- A black face round the lens of a toy drone's silver camera, there for looks.
- It fills a recess in the camera's front. Datum: the middle of the recess's top edge.
- Recess: 22.4 mm wide at the top, 17.8 mm at the bottom, 12.7 mm high, corners of 0.8 mm radius, 1.3 mm deep measured straight back. The face slopes back about 12 degrees towards the bottom.
- A conical lens ring stands in it, centred 5.8 mm below the top edge: 8.6 mm across at the face, 9.4 mm at the recess's floor.
- No load but knocks and handling; no visible fastening.
- 100,000 a year.

A separate black piece gives a crisp edge against the silver, without masking the paint. It is a trapezium 1 mm thick that follows the slope of the face. In the 1.3 mm recess it lies 0.3 mm below the rim, so the rim takes the scuffs.

It has 0.1 mm of play along every edge and round the lens ring. The hole is a cone like the ring and widens to the rear, so the panel goes on from the front and is led to within 0.1 mm of centre as it seats. Glue on its back holds it, with nothing to see from outside.

ABS, moulded in black, suits a part without load and bonds well to the camera's housing. The mould parts along the slope, and the gate is at the upper edge.

CAD program (FreeCAD, mm):

```python
"""Lower panel. The origin is on the camera's tilt axis, with y to the rear and z up; the middle of the recess's top edge is at (0, -15.47, -0.9)."""

import math
import FreeCAD as App
import Part
from FreeCAD import Vector

CAMERA_R = 15.7
CAMERA_FACE = -15.8
CAMERA_CHIN = -12.3
FACE_KNEE, FACE_TOP = 0.6, CAMERA_R - 0.45
LOWER_PANEL = (11.2, -0.9, 8.9, -13.6)
PANEL_SUNK, PANEL_THICK = 0.3, 1
LOWER_LENS, LOWER_RING_D = -6.7, 9.6
MODULE_SEAT = -11


def lean(height, angle):
    return abs(height) * math.tan(math.radians(angle))


def panel_shape(panel, play, front, back):
    """A trapezium on the pod's face, between two depths."""
    top_w, top, bottom_w, bottom = panel
    outline = Part.makePolygon([
        Vector(play - bottom_w, 0, bottom + play),
        Vector(bottom_w - play, 0, bottom + play),
        Vector(top_w - play, 0, top - play),
        Vector(play - top_w, 0, top - play),
        Vector(play - bottom_w, 0, bottom + play),
    ])
    shape = Part.Face(outline).extrude(Vector(0, -20, 0))
    corners = [e for e in shape.Edges if e.BoundBox.YLength > 19]
    shape = shape.makeFillet(0.8 - play, corners)

    side = Part.makePolygon([
        Vector(-20, CAMERA_FACE + front, FACE_KNEE),
        Vector(-20, CAMERA_CHIN + front, -FACE_TOP),
        Vector(-20, CAMERA_CHIN + back, -FACE_TOP),
        Vector(-20, CAMERA_FACE + back, FACE_KNEE),
        Vector(-20, CAMERA_FACE + front, FACE_KNEE),
    ])
    return shape.common(Part.Face(side).extrude(Vector(40, 0, 0)))


def lens_ring(z, d, grow=0.0):
    """The ring round the lower lens, a cone that stands out of the sloping face."""
    root, tip, slope = MODULE_SEAT - 0.5, CAMERA_FACE + 0.7, 16
    tip_r = d / 2 + grow - lean(2.6, slope)
    return Part.makeCone(tip_r + lean(tip - root, slope), tip_r, abs(tip - root), Vector(0, root, z), Vector(0, -1, 0))


plate = panel_shape(LOWER_PANEL, 0.1, PANEL_SUNK, PANEL_SUNK + PANEL_THICK)
plate = plate.cut(lens_ring(LOWER_LENS, LOWER_RING_D, 0.1))

result = plate.removeSplitter()
Part.show(result)
```
